The outer side cover of a laboratory machine is formed ABS, and no fixing may show on its outside. It is held at four points from within. At each, an M4 screw comes through a hollow post and stands 5 mm out of the post's outer face, which is your datum. Against that face lies a 3 mm metal frame with a 12.5 mm hole round the screw. The cover's smooth inner face is 7.7 mm from the datum.

Design the piece that joins cover and screw. It should find the hole by itself, since the fitter can't see it. The cover comes off for service many times in its life, and someone may pull on one point with 100 N. There are two covers on a machine, so we need 2,400 pieces a year.

The screw needs a thread that survives repeated service, and ABS can't give one. So I bond a tapped aluminium boss to the cover's inside.

It has two diameters. The first 3 mm are a 12 mm spigot that enters the frame's hole with 0.25 mm to spare on each side. A 0.5 mm chamfer on its end helps it find the hole blind. Behind it is a flange 18 mm in diameter and 4.7 mm thick. The flange stops on the frame, so tightening the screw clamps metal on metal and doesn't dent the cover.

The bonded face measures 242 mm², and a pull of 100 N puts 0.4 MPa on it. The M4 thread runs right through, and the screw uses 5 mm of it. The shape is round throughout, so it is turned from bar, tapped and parted off without a second clamping.

CAD program (OpenSCAD, mm):

```openscad
// Cover boss.

$fn = 96;

HALF_W = 560;
SKIN = 3.3;  // wall of the formed ABS covers
BAR_W = 40;
FRAME_X = 529;
FRAME_OUT = FRAME_X + BAR_W / 2;

height = HALF_W - SKIN - FRAME_OUT;

// A profile of (radius, z), revolved about z.
module turned(profile) {
    rotate_extrude() polygon(profile);
}

turned([[2, 0], [5.5, 0], [6, 0.5], [6, 3], [9, 3], [9, height], [2, height]]);
```
